A tilting table has a cheek outside each of two fixed arms, and at each side it turns on one of these. Design the piece that the table's cheek turns on.

Measure outward from the arm's outer face. The arm has an M8 thread on the pivot axis, and an M8 screw with a 13 mm head comes in from outside. The cheek is 2.5 mm sheet with an 11.2 mm hole. Its inner face stands nominally 1 mm off the arm, but welding and paint can shift it 1 mm either way. It must never be pinched, and must not come off.

The load is up to 250 N across the axis while the table's locking knobs are out. The table swings only 15°, a few times a day. The place is damp and gets no regular oil. We need 1600 a year.

The screw has to be tight while the cheek stays free, so the bush takes the clamping. It stands on the arm, and the screw's head pulls it down.

Its shank is 4.5 mm long: the 2.5 mm cheek plus 1 mm of play on either side. Its diameter is 11 mm in the cheek's 11.2 mm hole. A flange of 17 x 1.5 mm keeps the cheek on, overlapping the hole by 2.9 mm all round, and is wide enough for the screw's 13 mm head. The bore is 8.2 mm for the M8 screw, which leaves a 1.4 mm wall. A sharp mouth would foul the fillet under the screw's head, which can be 9.2 mm across, by up to 0.5 mm all round, and the head wouldn't sit flat. So the mouth in the flange is chamfered to 9.5 mm, which clears the fillet even with the screw 0.1 mm off centre in its bore.

That wall has a section of only 42 mm². The usual 25 N m on an M8 screw pulls about 25 / (0.2 x 0.008) = 15.6 kN, or 370 MPa, which is about where this steel yields. So the screw is tightened to 10 N m only, with a drop of threadlocker. That gives 6.3 kN and 150 MPa, and at a friction of 0.15 it holds the bush against 900 N sideways.

The bearing pressure is 250 N / (11 x 2.5 mm) = 9 MPa, low enough for steel on steel at a few slow swings a day. I turn it from free-cutting steel bar with the flange outward, so that the bore's mouth can be chamfered, and part it off in one chucking. Zinc plating protects it from the damp.

The part in CadQuery (millimetres):

```python
"""Pivot bush."""

import cadquery as cq

COLUMN_X = 286
INNER_W = 35
ARM_X = COLUMN_X + INNER_W / 2
ARM_T = 8
TABLE_X = 315
TABLE_T = 2.5
PIVOT_SHANK, PIVOT_FLANGE = TABLE_T + 2 * (TABLE_X - TABLE_T - ARM_X - ARM_T), 1.5  # the cheek has 1 of play on either side, for welding and paint

result = (
    cq.Workplane("XY")
    .circle(11 / 2)
    .extrude(PIVOT_SHANK)
    .faces(">Z")
    .workplane()
    .circle(17 / 2)
    .extrude(PIVOT_FLANGE)
    .faces(">Z")
    .workplane()
    .cskHole(8.2, 9.5, 90)  # the chamfered mouth clears the fillet under the screw's head
)
```
